- Fills the 1 mm gaps beside small ball bearings in a robot's wrist gears, so that gears and housings do not rub on the bearings' outer rings.
- Sits on 8 mm shafts and pins, the largest up to 8.02 mm.
- One face meets a bearing's inner ring. The smallest of these is 11.5 mm outside, and the outer ring or shield starts just beyond.
- The other face meets a hardened gear, whose bore is chamfered to 9 mm, or an aluminium housing.
- Axial load: up to 0.5 kN, steady or reversing. No sliding, as it turns or stands with the inner ring.
- Runs in grease.
- Eight in each product, 320 a year.

Only the inner ring may be touched, so the outside stops at 11 mm, 0.25 mm a side short of the ring's 11.5 mm edge. The bore is 8.1 mm, which drops over every shaft and pin without pressing. That leaves a face of π/4 × (11² − 8.1²) = 44 mm². At 0.5 kN it bears 11 MPa on the aluminium housing, which is modest. Against a gear the chamfer leaves π/4 × (11² − 9²) = 31 mm², which bears 16 MPa, and that is low for steel.

C45 bar is turned and parted off at 1 mm. Turning keeps the two faces flat and parallel, which a thin ring under a bearing needs more than it needs strength. Both faces are alike, so it cannot go in the wrong way round, and one ring serves all the gaps.

The part in build123d (millimetres):

```python
"""T spacer."""

import math
from build123d import *

def outline(points):
    """A face through the corners (u, v) or (u, v, radius)."""
    turns = []
    for before, here, after in zip(points[-1:] + points[:-1], points, points[1:] + points[:1]):
        corner, radius = Vector(*here[:2]), here[2] if len(here) > 2 else 0
        back, on = (Vector(*before[:2]) - corner).normalized(), (Vector(*after[:2]) - corner).normalized()
        half = math.radians(back.get_angle(on)) / 2
        leg = radius / math.tan(half)
        turns.append([corner + back * leg, corner + (back + on).normalized() * (radius / math.sin(half) - radius), corner + on * leg] if radius else [corner])
    edges = []
    for turn, following in zip(turns, turns[1:] + turns[:1]):
        if len(turn) == 3:
            edges.append(Edge.make_three_point_arc(*turn))
        if (turn[-1] - following[0]).length > 1e-6:
            edges.append(Edge.make_line(turn[-1], following[0]))
    return Face(Wire(edges))


def revolved(profile, frame=Location()):
    """A round body from its (diameter, height) corners."""
    return Solid.revolve(Plane.XZ * outline([(p[0] / 2, *p[1:]) for p in profile]), 360, Axis.Z).moved(frame)


def round_piece(profile):
    with BuildPart() as piece:
        add(revolved(profile))
    return piece.part


inner = 8.1
outer = 11
wide = 1

result = round_piece([(inner, 0), (outer, 0), (outer, wide), (inner, wide)])
```
